In the middle of a servo's gear train, a ten-tooth steel pinion (module 0.3, 25 degrees, shift +0.4) must drive a wheel at 3.2 to 1 on 6.3 mm centres. That wheel is this part.

It shares its axis with a hardened twelve-tooth pinion, root circle 3.09 mm, and passes its torque on to it. Over a length of 0.75 mm that pinion's teeth are cut down to 3.59 mm, ground to h5, to carry the wheel.

The torque is 92 mN m at most, in both directions, at about 920 rpm in grease. Other wheels turn 0.25 mm below and 0.3 mm above those 0.75 mm, and the housing is 10.16 mm across. Backlash in this mesh is 0.02 mm, as it shows at the output. We need 3,000 a year.

Thickness is what's short here: neighbours above and below leave a 0.75 mm wheel. The tooth force is 92 / (4.8 x cos 25°) = 21 N, or 28 N on each millimetre of face. That calls for a hard tooth, so I take 16MnCr5, case-hardened.

Ten teeth times 3.2 gives 32. The tips are 9.96 mm across and clear the housing by 0.1.

The toothed hole fits the pinion's shortened teeth, 3.57 mm across the tips against 3.59. A hardened wheel can crack at the corners of such a hole if it is pressed much harder; the ground seat keeps the press to about the drawn 0.02 mm.

It is turned, broached and hobbed soft, then hardened. The faces are ground flat afterwards, because a thin disc warps in the quench and has only 0.25 mm to the next wheel.

CAD program (FreeCAD, mm):

```python
"""Third wheel."""

import FreeCAD as App
import Part
from FreeCAD import Vector
from math import acos, atan2, cos, hypot, pi, radians, sin, tan


class Teeth:
    def __init__(self, count, shift, addendum, thinning):  # shift and addendum in modules
        self.count = count
        self.shift = shift
        self.addendum = addendum
        self.thinning = thinning


MAIN_CENTRES = 6.3
MODULE, PRESSURE_ANGLE = 0.3, radians(25)  # the finest hob, at the angle that suits few teeth
DEDENDUM, TIP_CLEARANCE, HOB_CORNER = 1.25, 0.25, 0.3  # in modules
THINNING = 0.005
MIDDLE_BACKLASH = 0.02


def involute(angle):
    return tan(angle) - angle


def wheel_for(pinion, count, centres, backlash):
    """The wheel that meshes with a pinion at that centre distance; its tips clear the pinion's roots."""
    both = pinion.count + count
    working = acos(MODULE * both / 2 * cos(PRESSURE_ANGLE) / centres)
    shifts = both * (involute(working) - involute(PRESSURE_ANGLE)) / (2 * tan(PRESSURE_ANGLE))
    addendum = centres / MODULE - both / 2 - shifts + DEDENDUM - TIP_CLEARANCE
    return Teeth(count, shifts - pinion.shift, addendum, backlash - pinion.thinning)


PINION_2 = Teeth(10, 0.4, 0.92, THINNING)
PINION_3 = Teeth(12, 0.4, 0.96, THINNING)
WHEEL_3 = wheel_for(PINION_2, 32, MAIN_CENTRES, MIDDLE_BACKLASH)
TIGHT_PRESS = 0.02
WHEEL_T = 0.75
STUB_TOOTH_H = 0.25


def polar(r, angle):
    return Vector(r * cos(angle), r * sin(angle), 0)


def fillet_point(teeth, slope):
    """Radius and half tooth angle of the point that the hob's corner cuts where its normal has that slope."""
    pitch_r, corner = MODULE * teeth.count / 2, MODULE * HOB_CORNER
    depth = MODULE * (DEDENDUM - teeth.shift) - corner
    flat = MODULE * (pi / 4 - DEDENDUM * tan(PRESSURE_ANGLE)) + teeth.thinning / 2 - corner * (1 - sin(PRESSURE_ANGLE)) / cos(PRESSURE_ANGLE)
    along, out = depth / tan(slope) + corner * cos(slope), pitch_r - depth - corner * sin(slope)
    return hypot(along, out), pi / teeth.count - atan2(along, out) + (depth / tan(slope) - flat) / pitch_r


def tooth_radii(teeth):
    """Radii of the root, base, start and tip; the involute begins at start."""
    pitch = MODULE * teeth.count / 2
    base = pitch * cos(PRESSURE_ANGLE)
    start = max(base, fillet_point(teeth, PRESSURE_ANGLE)[0])
    return pitch + MODULE * (teeth.shift - DEDENDUM), base, start, pitch + MODULE * (teeth.shift + teeth.addendum)


def half_tooth(teeth, r):
    """Half the angle that a tooth takes at radius r."""
    _, base, _, _ = tooth_radii(teeth)
    at_pitch = (pi / 2 + 2 * teeth.shift * tan(PRESSURE_ANGLE) - teeth.thinning / MODULE) / teeth.count
    return at_pitch + involute(PRESSURE_ANGLE) - involute(acos(min(1, base / r)))


def flank_points(teeth):
    """Radius and half tooth angle along a flank: the root's fillet, which runs into the involute."""
    _, _, start, tip = tooth_radii(teeth)
    root_fillet = [fillet_point(teeth, radians(slope)) for slope in (90, 65, 45, 33)]
    return root_fillet + [(r, half_tooth(teeth, r)) for r in (start + (tip - start) * (k / 6) ** 1.5 for k in range(7))]


def flank_edge(flank, middle, side):
    curve = Part.BSplineCurve()
    curve.interpolate([polar(r, middle + side * half) for r, half in flank])
    return curve.toShape()


def gear_outline(teeth):
    """Hobbed teeth, the first one on +x."""
    flank, pitch = flank_points(teeth), 2 * pi / teeth.count
    (root, foot), (tip, land) = flank[0], flank[-1]
    edges = []
    for middle in (k * pitch for k in range(teeth.count)):
        edges += [
            flank_edge(flank, middle, -1),
            Part.Arc(polar(tip, middle - land), polar(tip, middle), polar(tip, middle + land)).toShape(),
            flank_edge(flank, middle, 1),
            Part.LineSegment(polar(root, middle + foot), polar(root, middle + pitch - foot)).toShape(),
        ]
    return Part.Face(Part.Wire(edges))


def stub_radius(pinion):
    root, _, _, _ = tooth_radii(pinion)
    return root + STUB_TOOTH_H


def stub_socket(pinion):
    """The toothed hole that drives a pinion's stub by its flanks, and is centred on its ground tips: points round each tooth."""
    grip = stub_radius(pinion) - TIGHT_PRESS / 2
    _, _, start, _ = tooth_radii(pinion)
    flank = [fillet_point(pinion, radians(45)), *((r, half_tooth(pinion, r)) for r in (start, grip))]
    tooth = [(r, -half) for r, half in flank] + [(grip, 0)] + flank[::-1]
    return [[polar(r, 2 * pi * k / pinion.count + angle) for r, angle in tooth] for k in range(pinion.count)]


wheel = gear_outline(WHEEL_3).extrude(Vector(0, 0, WHEEL_T))

edges = []
gaps = stub_socket(PINION_3)
for gap, following in zip(gaps, gaps[1:] + gaps[:1]):
    edges += Part.makePolygon(gap[:3]).Edges
    edges.append(Part.Arc(*gap[2:5]).toShape())
    edges += Part.makePolygon([*gap[4:], following[0]]).Edges
socket = Part.Face(Part.Wire(edges)).extrude(Vector(0, 0, WHEEL_T))

result = wheel.cut(socket)
Part.show(result)
```
